- Output side of a robot's cycloid reducer; 3,000 a year. Datum: output face z = 0, on the axis.
- The link that it is screwed to, the robot's standing base or its upper arm, has a 130.1 mm recess, 3 deep, six M12 screws at radius 47 (60, 90, 120, 240, 270 and 300°) and an 8 mm dowel at 36°.
- A 130 mm lip seal runs at z 4 to 12; a 120 mm bearing sits at z 14 to 30.
- Two cranks at (±40, 0) turn in taper bearings 15 x 35 x 11.75 whose backs lie at z = 17.45.
- Two orbiting discs fill z 30 to 51. Beyond them a flange closes the unit and must be carried through the discs.
- While a gear is pressed on each crank with 3.6 kN, the crank must be backed from the output side.
- A 38 mm cable tube is pressed into the middle, or a 2.5 mm O-ring seals there.
- Torque: 1,030 N m at peak.

Half the torque reaches the far flange through the discs, so two curved posts stand on the carrier, 18 wide at radius 44 and 26° to each side. Each takes 515 / (2 × 0.044) = 5.9 kN on about 820 mm² beside its screw and dowel holes, 7 MPa in shear. Posts and body are one piece of 42CrMo4, turned and then milled.

Six M12 threads, 20 deep, hold the link: 6 × 40 kN × 0.12 × 0.047 = 1.35 kN m by friction. Four M8 threads and two 8 mm dowel holes in the posts take the far flange.

The crank seats are 34.97 mm, a press fit for the bearing cups, and are ground together with the far flange's bores. They leave 2.5 mm of wall to the 120 mm main bearing seat, which is the thinnest place.

Under each crank an M12 port lets an anvil pin through. Its 18 mm counterbore sinks the plug's collar. A cone at z 11 to 14 opens the seal's lip at assembly, and a rebate 2 deep round the 38 mm bore takes the O-ring or the tube's collar.

The part in FreeCAD (millimetres):

```python
"""Large carrier."""

import math
import FreeCAD as App
import Part
from FreeCAD import Vector

METRIC = {8: 1.25, 12: 1.75}  # pitch of each thread
LEAD = 0.5  # lead-in chamfer of bores and spigots
SEAL_SLOPE = math.tan(math.radians(30))  # of the lead-ins that an O-ring or a lip passes
PRESS = 0.03
DOWEL_L = 20  # length of the carrier's dowels, which sit half in it and half in the mating part


def polar(r, angle, about=(0, 0)):
    return about[0] + r * math.cos(math.radians(angle)), about[1] + r * math.sin(math.radians(angle))


def top(z, x=0, y=0):
    return App.Placement(Vector(x, y, z), App.Rotation())


def under(z, x=0, y=0):
    return App.Placement(Vector(x, y, z), App.Rotation(Vector(1, 0, 0), 180))


def spun(profile, at=App.Placement()):
    """Revolves a profile of (diameter, z) about the placement's z axis."""
    points = [Vector(d / 2, 0, z) for d, z in profile]
    section = Part.Face(Part.makePolygon(points + points[:1]))
    return section.revolve(Vector(0, 0, 0), Vector(0, 0, 1), 360).transformed(at.toMatrix())


def seat(steps, at):
    """A stepped bore down from a plane: (diameter, depth) from the mouth inward, with a lead-in."""
    profile, z = [(0, 0), (steps[0][0] + 2 * LEAD, 0)], -LEAD
    for d, depth in steps:
        profile, z = profile + [(d, z), (d, -depth)], -depth
    return spun(profile + [(0, z)], at)


def drill(plane, points, d, depth, kind="through", sink=()):
    """A pattern of holes; blind ones end in the drill's point, threads are at their major diameter."""
    mouth = [(sink[0], 0), (sink[0], -sink[1]), (d, -sink[1])] if sink else [(d, 0)]
    drill_d, drill_depth, pilot = d, depth, []
    if kind == "tap":
        drill_d = round(d - METRIC[d] + 0.01, 1)
        drill_depth = depth + 3 * METRIC[d]
        pilot = [(drill_d, -depth), (drill_d, -drill_depth)]
    point = 0 if "through" in kind else drill_d / 2 / math.tan(math.radians(70))
    profile = [(0, 0), *mouth, (d, -depth), *pilot, (0, -drill_depth - point)]
    return [spun(profile, plane * top(0, x, y)) for x, y in points]


SPUR_RATIO = 3  # from the input pinion to the planets
THRUST_T = 1  # of the hardened washers that keep the cages on a crank
POST_SPAN = 26  # degrees to each side of a carrier post's middle
CASE_Z = 4  # the carrier stands so far out of the pin housing
OUTPUT_DOWEL = 36  # degrees from a crank
CRANK_PORT, PORT_SINK = 12, (18, 3.5)  # under each crank, for the anvil that backs it while its planet is pressed on: thread; counterbore for its plug's collar

flange = (14, 38)  # from, to
screw = 8  # of the flange and the posts
bearing = (120, 150, 16)  # main bearing: bore, outside, width
seal = (130, 150, 8)
disc = 10  # thickness
module = 1.25
sun = 16  # teeth of the input pinion
journal = (15, 35, 11.75)  # taper roller bearing at each end of a crank: bore, outside, width
post = (44, 18)  # radius, width
dowel = 8
bore = 38  # through the carrier
output = (47, 12, 20)  # radius, thread, depth
CORD = 2.5
SQUEEZED = 0.8

planet = SPUR_RATIO * sun
crank_r = module * (sun + planet) / 2
band = (flange[0] + bearing[2], flange[0] + bearing[2] + 2 * disc + 1)  # where pins and discs lie
cranks = [(crank_r, 0), (-crank_r, 0)]
cup = band[0] + 0.2 - THRUST_T - journal[2]  # back of a crank's lower bearing


def posts():
    """The carrier's two posts."""
    r, half, z = post[0], post[1] / 2, band[0]
    solids = []
    for middle in (90, 270):
        start, end = middle - POST_SPAN, middle + POST_SPAN
        outline = [
            (polar(r + half, start), polar(r + half, middle), polar(r + half, end)),
            (polar(r + half, end), polar(half, end + 90, polar(r, end)), polar(r - half, end)),
            (polar(r - half, end), polar(r - half, middle), polar(r - half, start)),
            (polar(r - half, start), polar(half, start - 90, polar(r, start)), polar(r + half, start)),
        ]
        edges = [Part.Arc(*[Vector(x, y, z) for x, y in arc]).toShape() for arc in outline]
        solids.append(Part.Face(Part.Wire(edges)).extrude(Vector(0, 0, band[1] - band[0])))
    return solids


post_points = [polar(post[0], middle + side * POST_SPAN) for middle in (90, 270) for side in (-1, 1)]
output_points = [polar(output[0], middle + side * 30) for middle in (90, 270) for side in (-1, 0, 1)]

rebate = SQUEEZED * CORD  # for the O-ring against the link
cone = flange[0] - CASE_Z - seal[2] + 1  # it opens the output seal's lip
carrier_profile = [
    (bore, rebate + LEAD),
    (bore + 2 * LEAD, rebate),
    (bore + 6, rebate),
    (bore + 6, 0),
    (seal[0] - 2, 0),
    (seal[0], 1),
    (seal[0], flange[0] - cone),
    (seal[0] - 2 * cone * SEAL_SLOPE, flange[0]),
    (bearing[0], flange[0]),
    (bearing[0], band[0] - LEAD),
    (bearing[0] - 2 * LEAD, band[0]),
    (bore, band[0]),
]
carrier = spun(carrier_profile).multiFuse(posts()).removeSplitter()

# Of a crank's lower bearing, with room for the rollers' cage.
depth = band[0] - cup
cup_seat = [(journal[1] - PRESS, depth), (journal[1] - 6, depth + 1)]
for x, y in cranks:
    carrier = carrier.cut(seat(cup_seat, top(band[0], x, y)))

carrier_holes = [
    *drill(under(0), output_points, output[1], output[2], "tap"),
    *drill(top(band[1]), post_points, screw, 2 * screw + 1, "tap"),
    *drill(top(band[1]), [(0, post[0]), (0, -post[0])], dowel, DOWEL_L / 2 + 1, "ream"),
    *drill(under(0), [polar(output[0], -OUTPUT_DOWEL)], dowel, DOWEL_L / 2 + 1, "ream"),
    *drill(under(0), cranks, CRANK_PORT, cup - 1, "tap through", PORT_SINK),
]
for hole in carrier_holes:
    carrier = carrier.cut(hole)

result = carrier.removeSplitter()
Part.show(result)
```
